This upright closes the right rear of a transport robot's chassis, beside the battery's opening. Measure x outward from the robot's centreline and z up from the floor, in mm.

Requirements:
- Join the top frame (underside z 228, slot 40.5 x 8.5 at x 180), the floor plate (top z 44, outer edge x 124), the battery tunnel's wall (x 106 to 114) and the side plate (outer face x 366).
- Stand on a caster shelf, top z 142, from x 192 outward, and share up to 8 kN from it.
- Clear the caster below, which sweeps a 240 circle centred at x 291, 55 ahead of the wall's rear face.
- Hold a 22 mm isolator at (165, 168), two 22 mm charging sockets at (152, 108) and (152, 72), and a bushing for a 25 hole at (235, 205).
- Take M5 cover screws at x 210 and 270, z 158 and 179, and at x 126, z 160 and 177; and an M6 battery-bar screw at (124, 120).
- 100 a year.

The wall must carry the shelf's load up to the top frame and also serve as a panel for the electrics. A flat S355 plate, laser-cut, does both. At 8 mm it can be tapped directly for the M5 and M6 screws, so no nuts are needed behind it.

Its outline is an L. The inner leg, between x 106 and 172, goes down to the floor plate, which lies under it only as far as x 124, and the outer part stops at z 142 on the shelf. The leg's outer edge leans from x 172 at the bottom to 180 at the top. At the caster's axle height that leaves about 8 mm to the swept circle.

The charging sockets sit one above the other in this leg, with 13.7 mm of steel between their 22.3 mm holes and about 11 mm outside the lower one. One 40 mm tab at x 180 sets the wall in the top frame before welding.

CAD program (CadQuery, mm):

```python
"""Rear wall right, drawn flat: x runs outward from the robot's centreline, y is the height above the floor (the brief's z), and z = 0 is the wall's front face."""

import cadquery as cq

DECK_TOP = 250
DECK_T = 12
DECK_Z = DECK_TOP - DECK_T
PANEL_HOLE = 22.3
LAMP_X = 235
FLANGE_X, FLANGE_SCREWS, FLOOR_SCREW_Z, CEILING_SCREW_Z = 240, (-30, 30), 158, 179
END_SCREW_X, END_SCREW_ZS = 126, (160, 177)
INLET_X = 152
INLET_ZS = (108, 72)
WALL, THICK, TOP_T = 8, 12, 10
CORE_X = 366
TUNNEL = 106
TOP_Z = DECK_Z - TOP_T
BELLY_Z = 36
FLOOR_Z = BELLY_Z + WALL
LOW_X = 172
JOINT_TAB = 40
JOINT_TAB_H = 6
END_TAB = 180
SMALL = 25
HIGH_Z = 205
LAMP_DUCT = (LAMP_X, HIGH_Z)
CASTER_H = 130
SHELF_TOP = CASTER_H + THICK
HANDLE_Z = 120
BAR_SCREW_X = 124
ISOLATOR_AT = (165, 168)

FLANGE_TAP_ZS = (FLOOR_SCREW_Z, CEILING_SCREW_Z)
END_TAPS = [(FLANGE_X + k, z) for k in FLANGE_SCREWS for z in FLANGE_TAP_ZS] + [(END_SCREW_X, z) for z in END_SCREW_ZS]


def make_rear_wall_right():
    # The outer end rises to SHELF_TOP over the caster
    wall = (
        cq.Workplane("XY")
        .polyline([
            (TUNNEL, TOP_Z),
            (TUNNEL, FLOOR_Z),
            (LOW_X, FLOOR_Z),
            (LOW_X + 8, SHELF_TOP),
            (CORE_X, SHELF_TOP),
            (CORE_X, TOP_Z),
        ])
        .close()
        .extrude(WALL)
    )
    wall = wall.edges("|Z").edges(cq.selectors.NearestToPointSelector((LOW_X, FLOOR_Z, WALL / 2))).fillet(10)
    wall = wall.edges("|Z").edges(cq.selectors.NearestToPointSelector((LOW_X + 8, SHELF_TOP, WALL / 2))).fillet(8)

    # Tab on the upright plate's edge, which locates it in the plate above
    tab = cq.Workplane("XY").center(END_TAB, TOP_Z).rect(JOINT_TAB, 2 * JOINT_TAB_H).extrude(WALL)

    return (
        wall.union(tab)
        .faces(">Z")
        .workplane(origin=(0, 0, 0))
        .pushPoints([LAMP_DUCT])
        .hole(SMALL)
        .pushPoints([ISOLATOR_AT, *[(INLET_X, z) for z in INLET_ZS]])
        .hole(PANEL_HOLE)
        .pushPoints(END_TAPS)
        .hole(5)
        .pushPoints([(BAR_SCREW_X, HANDLE_Z)])
        .hole(6)
    )


result = make_rear_wall_right()
```
